In each pivot of a trolley's levers, two 10 × 19 × 5 mm ball bearings are clamped on a 10 mm post by a central screw with about 3 kN, and this ring carries that force from one inner ring to the other. The outer rings are held exactly 5 mm apart by a sleeve of 16.5 mm bore. Both bearings are pressed in before the post arrives, from below and unseen, so the ring must already lie near the axis; 120 a year, outdoors.

The length has to be 5 mm, the same as the sleeve, or the clamp would load the balls sideways. A plain ring would do that job, but it would drop to one side before the post is fitted and block it.

I give it a flange 16 mm across and 3 mm wide. In the 16.5 mm sleeve it can stray only 0.25 mm, which the post's chamfered end picks up. On each side a collar 1 mm long and 12.5 mm across touches the inner ring alone, so the flange stays clear of seals and outer rings.

The bore is 10.1 mm, to slide over the post. At the collars 3 kN acts on 43 mm², about 70 MPa, which 303 stainless bears. It is turned from bar and faced to length.

The model, in CadQuery:

```python
"""Bearing spacer. Between the inner rings of a pivot; its flange keeps it in the middle of the seat until the post is in."""

import cadquery as cq

LEVER_T = 20
SMALL_BEARING = (10, 19, 5)
JOURNAL, RING_SHOULDER, SEAT_SHOULDER = 10, 12.5, 16.5
CAP_H = 3.5
LEVER_LIP = 1.5  # under the bearings of a lever's ends

JOURNAL_L = LEVER_T - CAP_H
SPACER_L = JOURNAL_L - LEVER_LIP - 2 * SMALL_BEARING[2]


def bearing_spacer():
    flange, collar = SEAT_SHOULDER - 0.5, 1
    return (
        cq.Workplane("XY")
        .circle(RING_SHOULDER / 2)
        .extrude(SPACER_L)
        .union(
            cq.Workplane("XY")
            .workplane(offset=collar)
            .circle(flange / 2)
            .extrude(SPACER_L - 2 * collar)
        )
        .cut(cq.Workplane("XY").circle((JOURNAL + 0.1) / 2).extrude(SPACER_L))
    )


result = bearing_spacer()
```
